Design the side plate that keeps a track chain from leaving its bottom rollers. One stands on each side of one roller, so we need 600 a year.

Heights are from the ground, lengths from the roller's axis, which is 147 up. The chain's pins reach 63 from the track's middle, at a height of 57; the shoes' upper faces are at 23. The roller's flange has a radius of 60 and reaches 68 from the middle. Its end brackets are 124 wide and hang down from above.

The plate is carried by two mounting feet, whose undersides are at 155 and which begin 65 from the axis, and by two gussets behind it at ±74. The roller flanges guide the chain first; allow 2 kN sideways on the plate, a fifth of the machine's side push. It works in gravel.

The plate must stand close beside the chain, yet the roller's flange and brackets are in the way. So it is notched from above: a radius of 65 about the roller's axis, 5 mm clear of the flange and 3 mm clear of the brackets on each side.

What is left is a U, 176 long and 109 high, in 10 mm S355. The laser cuts it in one outline and it is welded to feet and gussets. With its inner face 67 from the middle, the pins have 4 mm of play.

The lower edge is at 46, 23 above the shoes, so gravel can escape. Its corners have a radius of 12, but that rounds them only in the plate's own plane: a link that comes in more than 4 mm to the side runs its pin against a square end and can catch there. So the inner face has a bevel at both ends, 5 deep and 15 long, ground from the lower edge up to a height of 80; the pins come in with 9 mm of play. Both plates of a roller are alike: the second is turned half round before it is welded, so that its bevels face the chain too.

The strip under the notch is 36 high. 2 kN midway between the gussets bends it with 2,000 x 148 / 4 / 600 = 123 MPa.

The part in build123d (millimetres):

```python
"""Centre guard."""

from math import radians, sin, tan
from build123d import *

RAIL, PAD = 40, 34  # rail and shoe pad from the line of the pins
SHOE_H = 23
PIN_Z = PAD + SHOE_H  # the lower run's pins above the floor
ROLLER_R = 50
ROLLER_Z = PIN_Z + RAIL + ROLLER_R
BEAM_BOTTOM = 185
FLANGE_T = 15
FLANGE_Z = BEAM_BOTTOM - FLANGE_T
GUARD_T = 10
GUARD_LOW = 42
GUIDE_L = 176
GUIDE_NOTCH_R = 65
BEVEL_DEPTH, BEVEL_L, BEVEL_TOP = 5, 15, 80  # at both ends of the inner face, from the lower edge up to BEVEL_TOP
FOOT_T = 15
GUIDE_TOP = FLANGE_Z - FOOT_T


def outline(corners):
    """A closed outline through corners (x, y), or (x, y, radius) where one is rounded."""
    runs = []
    for before, here, after in zip(corners[-1:] + corners[:-1], corners, corners[1:] + corners[:1]):
        at, radius = Vector(*here[:2]), here[2] if len(here) > 2 else 0
        back, on = (Vector(*before[:2]) - at).normalized(), (Vector(*after[:2]) - at).normalized()
        half = radians(back.get_angle(on)) / 2
        crown = at + (back + on).normalized() * (radius / sin(half) - radius) if radius else None
        runs.append((at + back * (radius / tan(half)), crown, at + on * (radius / tan(half))))
    with BuildSketch() as sketch:
        with BuildLine():
            for (start, crown, end), following in zip(runs, runs[1:] + runs[:1]):
                if crown is not None:
                    ThreePointArc(start, crown, end)
                if (following[0] - end).length > 1e-6:
                    Line(end, following[0])
        make_face()
    face = sketch.sketch.face()
    return face if face.normal_at().Z > 0 else -face


def mirrored(half, axis=1):
    """The corners of one half, followed by those of the other."""
    return half + [tuple(-v if k == axis else v for k, v in enumerate(corner)) for corner in reversed(half)]


def centre_guard_outline():
    """Notched round its roller."""
    with BuildSketch() as sketch:
        add(outline(mirrored([(GUIDE_L / 2, GUARD_LOW + 4, 12), (GUIDE_L / 2, GUIDE_TOP)], 0)))
        with Locations((0, ROLLER_Z + GUIDE_NOTCH_R)):
            SlotCenterToCenter(2 * GUIDE_NOTCH_R, 2 * GUIDE_NOTCH_R, rotation=90, mode=Mode.SUBTRACT)
    return sketch.sketch


sketch = centre_guard_outline()
thickness = GUARD_T

with BuildPart() as part:
    extrude(sketch, thickness, dir=(0, 0, 1))
    with BuildSketch(Plane.XZ.offset(-BEVEL_TOP)):  # the inner face, on z = 0, leads the pins in; the cut runs on past the plate's ends
        for side in (-1, 1):
            add(outline([(side * (GUIDE_L / 2 - BEVEL_L), 0), (side * (GUIDE_L / 2 + BEVEL_L), 0), (side * (GUIDE_L / 2 + BEVEL_L), 2 * BEVEL_DEPTH)]))
    extrude(amount=BEVEL_TOP, mode=Mode.SUBTRACT)

result = part.part
```
